Needed: the end fitting by which an electric cylinder's guard tube hangs on its hinge pin. There are four a year, on outdoor robots.

Datum: the pin's centre; z runs along the tube.

- The pin carries a spherical plain bearing GE 12: 12 bore, 22 outside, outer ring 7 wide, centred on the datum.
- The fork round it is 20.6 wide inside. The cylinder may tilt by a degree, but the fork must stop it from turning about its own axis.
- Tube: 6061, 28 outside, 18 bore. Its end lies at z = 16.
- The tube ends its turn at any angle when it is screwed into the cylinder, so the fitting must be fixed to it at the angle found then.
- Load: 4.7 kN push or pull along z.

The fitting has flat sides, a round end and a spigot, all milled from 6061-T6. It is 20 thick in a fork of 20.6. That lets it tilt by about a degree, while its flat cheeks still meet the fork if the cylinder tries to turn.

The bearing's seat is 0.02 tight and 13.5 deep, down to a shoulder of 19, which puts the ring in the middle. Round it the eye is 30 across. The least section beside the bore is about 180 mm², so 4.7 kN gives 26 MPa.

Push goes through the shoulder at z = 16 onto the tube's end. For pull, a spigot of 17.9, 14 long, enters the tube and takes a 5 mm cross pin. The pin sees 4700 / (2 × 19.6) = 120 MPa in shear. Its hole is drilled through tube and spigot together, at whatever angle the tube has stopped.

The model, in build123d:

```python
"""Tube eye."""

import math
from functools import cache
from build123d import *

PX = (1, 0, 0)
PY = (0, 1, 0)
PZ = (0, 0, 1)
LEAD_IN = 0.5
TIGHT = 0.02
EYE_D = 30
EYE_T = 20
EYE_BORE = 22
EYE_RACE_W = 7
EYE_SHOULDER = 19
GUARD_BORE = 18
GUARD_FROM = 16
SPIGOT_L = 14
UP, DOWN = (Align.CENTER, Align.CENTER, Align.MIN), (Align.CENTER, Align.CENTER, Align.MAX)
CUT = Mode.SUBTRACT


def faces_at(points, way):
    """Places at the points, with z along the way."""
    return [Location(Plane(p, z_dir=way)) for p in points]


def boss(points, way, d, height):
    with Locations(*faces_at(points, way)):
        Cylinder(d / 2, height, align=UP)


def drill(points, way, d, depth):
    """Holes from the face that looks along the way."""
    if points:
        with Locations(*faces_at(points, way)):
            Cylinder(d / 2, depth, align=DOWN, mode=CUT)


def bore(points, way, d, depth):
    """Fitted holes with a lead-in."""
    drill(points, way, d, depth)
    with Locations(*faces_at(points, way)):
        Cone(d / 2 - LEAD_IN, d / 2 + LEAD_IN, 2 * LEAD_IN, align=DOWN, mode=CUT)


def facing_up(edges):
    face = Face(Wire(edges))
    return face if face.normal_at().Z > 0 else -face


def outline(*circles, on=Plane.XY):
    """The outline that runs anticlockwise round circles (x, y, r); r = 0 is a sharp corner and a negative r a hollow."""
    normals = []
    for (x1, y1, r1), (x2, y2, r2) in zip(circles, circles[1:] + circles[:1]):
        normals.append(math.atan2(y2 - y1, x2 - x1) - math.acos((r1 - r2) / math.hypot(x2 - x1, y2 - y1)))
    spot = lambda c, a: (c[0] + c[2] * math.cos(a), c[1] + c[2] * math.sin(a))
    edges = []
    for c, after, come, go in zip(circles, circles[1:] + circles[:1], normals[-1:] + normals[:-1], normals):
        sweep = (go - come) % math.tau - (math.tau if c[2] < 0 else 0)
        if c[2]:
            edges.append(Edge.make_three_point_arc(spot(c, come), spot(c, come + sweep / 2), spot(c, go)))
        edges.append(Edge.make_line(spot(c, go), spot(after, go)))
    return on * facing_up(edges)


CROSS_PIN_AT = GUARD_FROM + SPIGOT_L / 2 + 0.5


def eye(length):
    """Round a pin along y, with its shank along z."""
    extrude(outline((0, 0, EYE_D / 2), (EYE_D / 2, length, 0), (-EYE_D / 2, length, 0), on=Plane.XZ), EYE_T / 2, both=True)
    bore([(0, EYE_T / 2, 0)], PY, EYE_BORE - TIGHT, (EYE_T + EYE_RACE_W) / 2)
    drill([(0, EYE_T / 2, 0)], PY, EYE_SHOULDER, EYE_T)


@cache
def make_tube_eye():
    with BuildPart() as part:
        eye(GUARD_FROM)
        boss([(0, 0, GUARD_FROM)], PZ, GUARD_BORE - 0.1, SPIGOT_L)
        chamfer(part.faces().sort_by(Axis.Z)[-1].edges(), LEAD_IN)
        drill([(GUARD_BORE / 2, 0, CROSS_PIN_AT)], PX, 5, GUARD_BORE)
    return part.part


result = make_tube_eye()
```
